Each end of a magnet rotor needs a ring that closes the row of magnets and offers metal to drill away when the rotor is balanced. It sits on a steel shaft seat of 32 js6, which has no keyway, and must stay tight at 130 °C and 3,000 rpm. The front ring fills a 5 mm space between the shaft's shoulder and the first magnet carrier, whose face has two pegs, 5 mm across and 1.5 mm high, opposite each other at 21 mm radius; the rear one has 5.5 mm of seat, then 1.5 mm of lead-in taper. The magnets' outer radius is 30 mm, and a glass band wound over them runs 2.5 mm onto each ring. Two rings a motor make 4,000 a year.

A steel ring against the magnets' ends would lead their field astray, so the ring is aluminium. It also drills easily at balancing.

Aluminium grows away from the shaft: over 32 mm and 110 K by about 0.041 mm. The ring's 31.92 H7 bore starts at least 0.047 mm tight, so 0.006 mm is left when hot. Pressing it on cold would scrape that away, as the front ring passes along 170 mm of seat. So the ring is shrunk on: at 180 °C its bore has grown by 0.12 mm, and clears even the tightest pair, 0.088 mm, by 0.03 mm.

The outside is 60 mm, level with the magnets, so the band lies flat across the joint. The thickness is 5 mm, as the front space demands, and the rear ring is the same part.

Two 5.5 mm holes at 21 mm radius take the carrier's pegs with 0.25 mm of play all round. They go right through, so the ring fits either way round. At 4,000 a year it is turned from bar and drilled in a jig.

The part in CadQuery (millimetres):

```python
"""Balancing ring."""

import cadquery as cq

LEAD_IN = 0.5
MAGNET_T = 4
CORE_D = 52
NUB_R = 21
NUB_HOLE_D = 5.5
ROTOR_FIT = 0.04
RING_T = 5
MAGNET_OUTER_R = CORE_D / 2 + MAGNET_T
CORE_SEAT_D = 32
CORE_BORE_D = CORE_SEAT_D - ROTOR_FIT
RING_D, RING_BORE_D = 2 * MAGNET_OUTER_R, CORE_BORE_D - 0.04

result = (
    cq.Workplane("XY")
    .circle(RING_D / 2)
    .circle(RING_BORE_D / 2)
    .extrude(RING_T)
    .edges("%CIRCLE")
    .chamfer(LEAD_IN)
    .faces(">Z")
    .workplane(origin=(0, 0, RING_T))
    .polarArray(NUB_R, 0, 360, 2)  # the front ring takes the first core's nubs
    .hole(NUB_HOLE_D)
)
```
